Design the standard front of a fibre microscope: the piece a plug's ferrule is pushed into, thousands of times. Ferrules are 2.499 mm across. Their end faces should stop 13.6 mm ahead of the seat, which is our datum; focus reaches 1.3 mm either side of that. Light leaves the fibre in a cone of 11.6° half angle from a spot 0.42 mm wide, and nothing may clip it.

At the seat the front meets a steel flange, 9.3 mm across. A pilot 7.97 mm across stands 3.8 mm ahead of it, with a key 1.8 mm wide that reaches a radius of 4.65 mm and runs into the pilot with 1 mm radii at its roots. A captive M10 x 0.5 nut extends 5.1 mm ahead of the seat, and the pilot must engage before its thread does. The lens tube, 6.2 mm across, comes up to 6.3 mm ahead of the seat.

Expect 50 N straight in and 30 N across the nose. Yearly need: 3,000.

Ceramic ferrules wear soft metals, so this is stainless 303, turned from bar with a reamed bore and a milled keyway.

The bore is 2.51 mm with a small lead-in. It ends 2 mm in, on a shoulder round a 1.8 mm hole, so the ferrule rests on its rim and the fibre touches nothing. Under 50 N the shoulder sees 21 MPa from a square-ended ferrule, and more from a chamfered one. The light cone leaves that hole at 0.7 mm radius, against 0.9 available, but a ferrule 1.3 mm short needs 0.97, so the picture's edge dims. The passage then opens to 6.5 mm, clear of the lens tube.

At the rear an 8 mm socket, 4.1 mm deep, takes the pilot, and a 1.9 mm slot takes the key. The thread is 2.8 mm long, ahead of a plain 9.3 mm skirt 2.1 mm long. The pilot engages 0.8 mm before the nut does. The 30 N load puts about 11 MPa into the thin wall ahead of the thread.

The model, in OpenSCAD:

```openscad
/* Tip. Patch cord tip. The ferrule meets the shoulder; if it stands out less, its plug lies on the nose, within the focus range.
LC plugs take another tip, and bulkheads a long one with a relay lens of its own.
X runs backward from 0 at the nose's front face; the seat is at x = TIP_L. */

$fn = 96;
eps = 0.01;

TIP_D = 8;
TIP_L = 15.6;
TIP_CHAMFER = 0.5;
TIP_LINE = 4.7;
TIP_LINE_W = 0.5;
TIP_LINE_DEEP = 0.2;
FERRULE_D = 2.51;  // takes the 2.499 ferrule of SC, FC and ST plugs, IEC 61754-4, -13 and -2
FERRULE_L = 2;
TIP_LEAD = 0.15;
VIEW_D = 1.8;
THROAT_D = 6.5;
THROAT_X = 5.8;
SOCKET_L = 4.1;
THREAD_D = 10;
THREAD_CHAMFER = 0.35;
TIP_THREAD_L = 2.8;
SKIRT_L = 2.1;
KEY_W = 1.8;
KEY_R = 1;
KEY_PLAY = 0.1;
KEYWAY_L = 3.7;
BARREL_D = 8;
FLANGE_D = 9.3;

r = TIP_D / 2;
skirt = TIP_L - SKIRT_L;
socket = TIP_L - SOCKET_L;
c = THREAD_CHAMFER;
thread = skirt - TIP_THREAD_L;
cone = (THROAT_D - VIEW_D) / 2 / tan(59);

// A body about X from corners [x, r].
module revolved(outline) {
    rotate([0, 90, 0])
        rotate_extrude()
            polygon([for (p = outline) [p[1], p[0]]]);
}

// A key toward +Y out of a round of diameter d, whose roots the cutter leaves round.
module keyed(d, w, length) {
    root_z = w / 2 + KEY_R;
    root_y = sqrt(pow(d / 2 + KEY_R, 2) - pow(root_z, 2));

    rotate([90, 0, 90])
        linear_extrude(length) {
            translate([0, -w / 2])
                square([d, w]);
            difference() {
                polygon([[0, 0], [root_y, -root_z], [root_y, root_z]]);
                for (side = [-1, 1])
                    translate([root_y, side * root_z])
                        circle(r = KEY_R);
            }
        }
}

module tip() {
    revolved([
        [0, 0], [0, r - TIP_CHAMFER], [TIP_CHAMFER, r],
        [TIP_LINE, r], [TIP_LINE, r - TIP_LINE_DEEP],
        [TIP_LINE + TIP_LINE_W, r - TIP_LINE_DEEP], [TIP_LINE + TIP_LINE_W, r],
        [thread, r], [thread, THREAD_D / 2 - c], [thread + c, THREAD_D / 2],
        [skirt - c, THREAD_D / 2], [skirt, FLANGE_D / 2],
        [TIP_L, FLANGE_D / 2], [TIP_L, 0]
    ]);
}

module bore() {
    revolved([
        [-eps, 0], [-eps, FERRULE_D / 2 + TIP_LEAD],
        [0, FERRULE_D / 2 + TIP_LEAD], [TIP_LEAD, FERRULE_D / 2],
        [FERRULE_L, FERRULE_D / 2], [FERRULE_L, VIEW_D / 2],
        [THROAT_X - cone, VIEW_D / 2], [THROAT_X, THROAT_D / 2],
        [socket, THROAT_D / 2], [socket, BARREL_D / 2],
        [TIP_L - TIP_LEAD, BARREL_D / 2], [TIP_L, BARREL_D / 2 + TIP_LEAD],
        [TIP_L + eps, BARREL_D / 2 + TIP_LEAD], [TIP_L + eps, 0]
    ]);
}

module keyway() {
    translate([TIP_L - KEYWAY_L, 0, 0])
        keyed(BARREL_D, KEY_W + KEY_PLAY, KEYWAY_L + eps);
}

difference() {
    tip();
    bore();
    keyway();
}
```
